Where two lengths of a garden pool's ground track meet, this piece lies on the ground, joins them and holds the foot of a hollow column; one kind must serve all 14 places, so 42,000 are needed a year. Taking the wall line at the column's middle as datum, a track rail 24 mm wide and 22 mm high arrives from each side, ends 38 mm away and slides 6 mm each way; 155 mm along, its centre lies either 5 mm toward the water or 28 mm outward, depending on the bay. The column's foot has 4 mm walls, is 130 mm wide at the wall line, closes in at 12° a side to a round nose 114 mm out, begins 29 mm out, where its sole is 3 mm above the ground and rises outward at 1°, and has a window in the nose, 16 mm wide and 17.4 to 30.4 mm above the ground; it must stay held yet be free to rise 8 mm in frost, and at some places a steel post 57 mm wide comes up through the piece, from 0 to 81 mm out, with bolts across it 41 mm out whose ends reach up to 37 mm from its middle; the piece is lowered over them.

Each side needs two seats that fan out from one socket, so each arm is a tray 155 mm long that holds both rail lines. At 139 mm the two seats are only about 4 mm apart. A wedge-shaped post fills that gap, backs whichever rail is there, and hooks about 1.5 mm over its top wherever it is slid. Two lugs end the rails' travel.

The foot drops into a socket with 0.4 mm play. A spring leg, 14 mm wide and 2.6 mm thick, enters the window in the nose. Its barb has two sloping steps 8 mm apart: the first holds the foot home, and the second, which starts 25.4 mm above the ground, still holds it when frost has drawn it up. Steps 7.5 mm apart would be 0.5 mm short of the 8 mm rise: over the last half millimetre the foot would have to press the leg back, which would leave little of the hook. The post's opening is moulded into every plate, so there is one kind.

I mould it in polypropylene, with a 3 mm floor and 4 mm walls 31 mm high. Openings in the floor under every barb let the mould open straight, without side actions.

The part in FreeCAD (millimetres):

```python
"""Bottom plate."""

import FreeCAD as App
import Part
from FreeCAD import Vector
from math import asin, cos, degrees, radians, sin, sqrt, tan

END_R = 2275
POST_PITCH = 1143
BOW_FLAT, BOW_FILLET, BOW_LINK = 23, 25, 2
BOW_TURN = degrees(asin((POST_PITCH / 2 - BOW_FLAT - BOW_LINK) / (END_R + BOW_FILLET)))
BOW_DEPTH = (END_R + BOW_FILLET) * (1 - cos(radians(BOW_TURN))) + BOW_LINK * tan(radians(BOW_TURN))
DRAFT = 1
RAIL_HALF = 12
RAIL_H = 22
RAIL_GAP, RAIL_SLIDE = 38, 6  # from the column's middle to a rail's end, and on to its stop: the track is set to the wall's length
ARM, ARM_FILLET, PLATE_H, PLATE_FLOOR, PLATE_T, PLATE_PLAY = 155, 12, 31, 3, 4, 0.4
POST_WINDOW = [(-39, 0), (-39, -60), (-30, -85), (30, -85), (39, -60), (39, 0)]  # moulded open in every plate, not as a knock-out
LATCH_W, LATCH_T, LATCH_NOSE, LATCH_BARB, LATCH_PLAY, LATCH_LIFT = 14, 3, 5, 2.3, 0.7, 0.4
LATCH_Z = PLATE_FLOOR + RAIL_H + LATCH_LIFT
FOOT_LIFT, LATCH_STEP, LATCH_SLOPE = 8, 1.4, 35  # a firm pull takes the upright out
STOP, RAIL_LATCH_AT, RAIL_BARB, RAIL_LEAD = (4, 10, 15), 139, 1.9, 25
FOOT = (65, 114)
FLANK = 12
UPRIGHT_T = 4
NOTCH = 29


def lean(height):
    return height * tan(radians(DRAFT))


ROUND_CENTRE, SIDE_CENTRE = (0, END_R), (POST_PITCH / 2, END_R - BOW_DEPTH)
FOOT_LATCH = Vector(0, UPRIGHT_T - FOOT[1] + LATCH_PLAY, 0)


def polygon(corners):
    return Part.makePolygon(corners + corners[:1])


def rectangle(length, width, centre):
    """The corners of a level rectangle, counterclockwise."""
    x, y = length / 2, width / 2
    return [centre + Vector(*corner) for corner in [(-x, -y), (x, -y), (x, y), (-x, y)]]


def inset(corners, depth):
    """The corners of a level, counterclockwise polygon after its sides move inward."""
    up, moved = Vector(0, 0, 1), []
    for before, corner, after in zip(corners[-1:] + corners[:-1], corners, corners[1:] + corners[:1]):
        a = up.cross(corner - before).normalize()
        b = up.cross(after - corner).normalize()
        moved.append(corner + (a + b) * (depth / (1 + a.dot(b))))
    return moved


def drafted(low, high):
    """The solid between two level outlines, given as edges in the same order."""
    faces = [Part.Face(Part.Wire(low)), Part.Face(Part.Wire(high))]
    for below, above in zip(low, high):
        a, b = [below.valueAt(t) for t in below.ParameterRange]
        c, d = [above.valueAt(t) for t in above.ParameterRange]
        if isinstance(below.Curve, Part.Circle):
            angle = degrees(below.LastParameter - below.FirstParameter)
            faces.append(Part.makeLine(a, c).revolve(below.Curve.Center, below.Curve.Axis, angle))
        else:
            faces.append(Part.Face(polygon([a, b, d, c])))
    return Part.Solid(Part.Shell(faces))


def tapered(corners, height, taper):
    """A polygon drawn upward, with its sides leaning inward."""
    top = [corner + Vector(0, 0, height) for corner in inset(corners, height * tan(radians(taper)))]
    return drafted(polygon(corners).Edges, polygon(top).Edges)


def side_profile(points, half):
    """A profile of (y, z) points, drawn so far to both sides."""
    return Part.Face(polygon([Vector(-half, y, z) for y, z in points])).extrude(Vector(2 * half, 0, 0))


def beside(centre, x, off):
    """The point at x that lies so far toward the water from the wall of a round bay or of a side bay."""
    return x, centre[1] - sqrt((END_R - off) ** 2 - (x - centre[0]) ** 2)


def nose_radius(half, reach):
    return (half * cos(radians(FLANK)) - reach * sin(radians(FLANK))) / (1 - sin(radians(FLANK)))


def nose(grow, depth=0, z=0):
    """The round nose of the upright's outline, drawn from flank to flank."""
    half, reach = FOOT[0] + grow, FOOT[1] + grow
    r = nose_radius(half, reach)
    middle = r - reach
    r -= depth
    x, y = r * cos(radians(FLANK)), middle - r * sin(radians(FLANK))
    return Part.Arc(Vector(-x, y, z), Vector(0, middle - r, z), Vector(x, y, z)).toShape()


def plate_block(grow, arm, slope):
    """Socket and arms. Each arm has two seats: a round rail lies along its water side, or a side rail runs across to its outer tip."""
    half, bend = RAIL_HALF + grow, ARM_FILLET - grow
    water, outer = beside(ROUND_CENTRE, arm, half)[1] + 1, beside(SIDE_CENTRE, ARM, -half)[1]
    # the fillet between a flank and its arm
    bend_x = FOOT[0] + grow + bend / cos(radians(FLANK)) + (outer - bend) * tan(radians(FLANK))

    def outline(depth, z):
        """The edges of the block's outline after its sides move inward."""
        front = nose(grow, depth, z)
        r = bend + depth
        right = [front.valueAt(front.LastParameter)]
        for angle in (180 - FLANK, 135 - FLANK / 2, 90):
            right.append(Vector(bend_x + r * cos(radians(angle)), outer - bend + r * sin(radians(angle)), z))
        right += [Vector(arm - depth, outer + depth, z), Vector(arm - depth, water - depth, z)]
        left = [Vector(-p.x, p.y, p.z) for p in right]
        return [
            front,
            Part.makeLine(right[0], right[1]),
            Part.Arc(right[1], right[2], right[3]).toShape(),
            Part.makeLine(right[3], right[4]),
            Part.makeLine(right[4], right[5]),
            Part.makeLine(right[5], left[5]),
            Part.makeLine(left[5], left[4]),
            Part.makeLine(left[4], left[3]),
            Part.Arc(left[3], left[2], left[1]).toShape(),
            Part.makeLine(left[1], left[0]),
        ]

    block = drafted(outline(0, 0), outline(PLATE_H * tan(radians(slope)), PLATE_H))
    # the water side follows the round bay
    r = END_R - half
    bay = Part.makeCone(r, r + PLATE_H * tan(radians(slope)), PLATE_H, Vector(*ROUND_CENTRE, 0))
    return block.cut(bay)


def rail_stops():
    """Two lugs on the water side, which end the rails' travel."""
    centres = [Vector(side * (RAIL_GAP - RAIL_SLIDE - STOP[0] / 2), RAIL_HALF + 2 - STOP[1] / 2, PLATE_FLOOR) for side in (-1, 1)]
    return Part.makeCompound([tapered(rectangle(*STOP[:2], centre), STOP[2], DRAFT / 2) for centre in centres])


def foot_latch():
    """A snap leg with its barb toward -y."""
    barb, tip = -LATCH_PLAY - LATCH_BARB, LATCH_Z + LATCH_NOSE
    side = side_profile(
        [(barb, PLATE_FLOOR), (barb + 0.3, LATCH_Z + 1.5), (0.5, tip), (LATCH_T - 0.5, tip), (LATCH_T, PLATE_FLOOR)],
        LATCH_W,
    )
    return tapered(rectangle(LATCH_W, LATCH_W, Vector()), PLATE_H, DRAFT).common(side).translated(FOOT_LATCH)


def gore(grow, longer=0):
    """The corners of the wedge between an arm's two seats, grown into both."""
    ends = [RAIL_LATCH_AT + side * (LATCH_W / 2 + longer) for side in (-1, 1)]
    corners = [beside(SIDE_CENTRE, x, RAIL_HALF - grow) for x in ends] + [beside(ROUND_CENTRE, x, grow - RAIL_HALF) for x in ends[::-1]]
    return [Vector(x, y, 0) for x, y in corners]


def rail_latches():
    """A post between the seats of each arm. It backs either rail, and its barb keeps the rail down wherever it is slid."""
    base = gore(RAIL_BARB + lean(LATCH_Z))
    top = [corner + Vector(0, 0, LATCH_Z + 1) for corner in inset(base, lean(LATCH_Z + 1))]
    latch = tapered(base, LATCH_Z + 1, DRAFT).fuse(tapered(top, LATCH_NOSE - 1, RAIL_LEAD))
    return Part.makeCompound([latch, latch.mirror(Vector(), Vector(1, 0, 0))])


def latch_windows():
    """The openings under the latches' barbs."""
    home, rise, reach = LATCH_Z - FOOT_LIFT, tan(radians(LATCH_SLOPE)), LATCH_BARB + 2
    steps = [(1, home - rise), (-LATCH_STEP, home + LATCH_STEP * rise), (-LATCH_STEP - lean(FOOT_LIFT), LATCH_Z), (-reach, LATCH_Z + (reach - LATCH_STEP) * rise)]
    side = side_profile([(1, 0), *steps, (-reach, 0)], LATCH_W)
    foot_window = (
        tapered(rectangle(LATCH_W + 1, reach, Vector(0, lean(LATCH_Z) - reach / 2, 0)), PLATE_H, DRAFT)
        .common(side)
        .translated(FOOT_LATCH)
    )
    core = gore(lean(LATCH_Z) / 2 - PLATE_PLAY, 2)
    post = Part.makeLoft(
        [
            polygon(inset(core, LATCH_Z * tan(radians(DRAFT / 2)))),
            polygon([corner + Vector(0, 0, LATCH_Z) for corner in core]),
        ],
        True,
    )
    window = tapered(gore(2 * RAIL_BARB, 1), LATCH_Z, DRAFT).cut(post)
    return Part.makeCompound([window, window.mirror(Vector(), Vector(1, 0, 0)), foot_window])


# the socket's floor rises with the upright's sole
rear, tip = FOOT[0] + PLATE_T / 2 - NOTCH * tan(radians(FLANK)), FOOT[1] + PLATE_T
sole = side_profile([(-NOTCH, 0), (-NOTCH, PLATE_FLOOR), (-tip, PLATE_FLOOR + lean(tip - NOTCH)), (-tip, 0)], ARM)
front = nose(PLATE_T / 2)
start, end = [front.valueAt(t) for t in front.ParameterRange]
back = Part.makePolygon([end, Vector(rear, -NOTCH, 0), Vector(-rear, -NOTCH, 0), start])
floor = Part.Face(Part.Wire([front] + back.Edges)).extrude(Vector(0, 0, PLATE_H)).common(sole)

post_window = Part.Face(polygon([Vector(x, y, 0) for x, y in POST_WINDOW])).extrude(Vector(0, 0, PLATE_H))

plate = (
    plate_block(PLATE_PLAY + PLATE_T, ARM, DRAFT)
    .cut(plate_block(PLATE_PLAY, ARM + 5, -DRAFT).translated(Vector(0, 0, PLATE_FLOOR)))
    .fuse(floor)
    .cut(post_window)
    .fuse(rail_stops())
    .fuse(foot_latch())
    .fuse(rail_latches())
    .cut(latch_windows())
    .removeSplitter()
)

result = plate
Part.show(result)
```
